- The control panel of a benchtop machine lies flush in an opening of the case's sloping face. This part sits beneath, supports the panel's rim, takes its screws and closes the gap around it against dust and wire clippings.
- Datum, mm: the panel's middle; x across, y up the slope.
- Case: opening 371×109. The flat underside around it reaches x ±207 and y ±82.
- Panel: 368×106, as thick as the case's sheet. M3 screws come from outside at x 0, ±174 and y ±48.5. The space behind can't be reached once the panel is on.
- Boards and a switch hang from the panel within x −166 to 171, y ±41, and must pass through.
- Load: the panel's weight and fingers on its keys, which need 1.6 N.
- 500 a year.

The panel needs a rim to lie on and threads that stay put, since nobody can hold a nut behind it. A flat frame does both. I laser-cut it from DC01, then drill and tap it. It is welded under the slope and powder-coated with the case, with the six threads plugged, since powder in an M3 thread would jam its screw.

The outside is 392 × 130 mm, which laps the case by 10.5 mm all round for the weld and covers the gap. The opening is 356 × 86 mm and passes the boards with 2 mm above and below.

That leaves the panel a 6 mm seat at its ends and 10 mm along its long edges. The six screws are in the long edges, with 4 mm of metal between each thread and the opening.

Thickness follows from the M3 threads: 3 mm gives 3 / 0.5 = 6 turns, where 2 mm sheet would give 4. The load on the frame is too small to matter.

The model, in CadQuery:

```python
"""Panel ledge."""

import cadquery as cq

PANEL_W = 368
PANEL_H = 106
PANEL_SCREWS = [(x, y) for y in (-48.5, 48.5) for x in (-174, 0, 174)]
LEDGE_T, LEDGE_LAP, LEDGE_OPEN = 3, 12, (356, 86)

opening = (
    cq.Workplane("XY")
    .rect(*LEDGE_OPEN)
    .extrude(-LEDGE_T)
    .edges("|Z")
    .fillet(3)
)

ledge = (
    cq.Workplane("XY")
    .rect(PANEL_W + 2 * LEDGE_LAP, PANEL_H + 2 * LEDGE_LAP)
    .extrude(-LEDGE_T)
    .edges("|Z")
    .fillet(3)
    .cut(opening)
    .pushPoints(PANEL_SCREWS)
    .circle(3 / 2)
    .cutThruAll()
)

result = ledge
```
